- Links a load cell to the clevis below it in a hoist's load module. All of the 4.44 kN passes through.
- Datum: the load cell's lower face; depths run downwards.
- Cell: 50 mm across, with a 25 mm centring recess 2.5 mm deep and four M6 threads, 10 mm deep, on a 38 mm circle at 45°.
- Guard ring round the cell: 51 mm bore, 54 mm outside, lower edge at 3 mm.
- Clevis: top at 45 mm, with a 16 mm socket down to 65.5 mm. Two 6 mm pins cross it at 54.5 mm, 8 mm either side of the axis.
- A leaning load adds 70 N m of bending at the cell and 88 N m at the clevis.
- Fixed box parts must never touch it: walls 32 mm either side of the axis, and a floor at 47.5 mm with a 49 mm hole.
- Indoors; 200 needed yearly.

Bending at the clevis sets the material. The socket allows a 15.85 mm stem, whose root sees 88,000 / 391 = 225 MPa, plus 22 MPa of tension. That calls for hardened 42CrMo4 and a 1 mm root radius. Two 6.2 mm notches take the pins, and the stem is 20 mm long, so it ends 1 mm above the socket's floor.

The body is a 54 mm cylinder, flush with the guard ring. It leaves 5 mm to the box walls and stops 3 mm above the floor. Its top steps down to 50.8 mm for 3 mm, a seat with 0.1 mm all round for bonding the ring.

A 24.9 mm pilot, 2 mm high, centres the cell before the screws go in. Four 6.6 mm holes run right through, with 11 mm counterbores 7.5 mm deep that sink the screw heads beside the stem. The part is turned, then milled and drilled, hardened and nickel plated.

CAD program (CadQuery, mm):

```python
"""Cell body.

The origin lies on the axis in the body's lower face, round the stem, 44.5 mm below the load cell's lower face; z points up.
CLEVIS_PINS_Z, CELL_Z and COVER_Z are heights above the clevis's lower end.
"""

import cadquery as cq

CLEVIS_PINS_Z = 71.5
CELL_Z = 81.5
COVER_Z = 123
LEAD_IN = 0.5
CLEAR = {3: 3.4, 4: 4.5, 5: 5.5, 6: 6.6}  # ISO 273 medium clearance holes
STEM_D = 15.85
SOCKET_LEAD = 1
STEM_PAST_PINS = 10
PIN_X = 8
NOTCH_D = 6.2
COVER_BORE, COVER_SEAT_L, BOND = 51, 3, 0.2
CENTRING_D = 25
CELL_SCREW = 6
RIM_PCD = 38
RIM_COUNTERBORE = 11
RIM_COUNTERBORE_L = 7.5
CELL_D, CELL_H = 54, COVER_Z - CELL_Z
CELL_TOP = CELL_H + COVER_SEAT_L
CELL_PILOT_D, CELL_PILOT_L = CENTRING_D - 0.1, 2
CELL_PINS = CLEVIS_PINS_Z - CELL_Z
STUD_END = CELL_PINS - STEM_PAST_PINS
STEM_FILLET = 1
EDGE_CHAMFER = 0.3

stem_r = STEM_D / 2
cell_r = CELL_D / 2
seat_r = (COVER_BORE - BOND) / 2
pilot_r = CELL_PILOT_D / 2
pilot_top = CELL_TOP + CELL_PILOT_L

cell = (
    cq.Workplane("XZ")
    .moveTo(0, STUD_END)
    .lineTo(stem_r - SOCKET_LEAD, STUD_END)
    .lineTo(stem_r, STUD_END + SOCKET_LEAD)
    .lineTo(stem_r, -STEM_FILLET)
    .tangentArcPoint((stem_r + STEM_FILLET, 0), relative=False)
    .lineTo(cell_r - EDGE_CHAMFER, 0)
    .lineTo(cell_r, EDGE_CHAMFER)
    .lineTo(cell_r, CELL_H)
    .lineTo(seat_r, CELL_H)
    .lineTo(seat_r, CELL_TOP - EDGE_CHAMFER)
    .lineTo(seat_r - EDGE_CHAMFER, CELL_TOP)
    .lineTo(pilot_r, CELL_TOP)
    .lineTo(pilot_r, pilot_top - LEAD_IN)
    .lineTo(pilot_r - LEAD_IN, pilot_top)
    .lineTo(0, pilot_top)
    .close()
    .revolve(360, (0, 0, 0), (0, 1, 0))
)

# rim screws, counterbored from the lower face
cell = (
    cell.copyWorkplane(cq.Workplane("XY").workplane(invert=True))
    .polarArray(RIM_PCD / 2, 45, 360, 4)
    .cboreHole(CLEAR[CELL_SCREW], RIM_COUNTERBORE, RIM_COUNTERBORE_L, CELL_TOP)
)

stem_notches = (
    cq.Workplane("XZ")
    .pushPoints([(-PIN_X, CELL_PINS), (PIN_X, CELL_PINS)])
    .circle(NOTCH_D / 2)
    .extrude(STEM_D, both=True)
)

result = cell.cut(stem_notches)
```
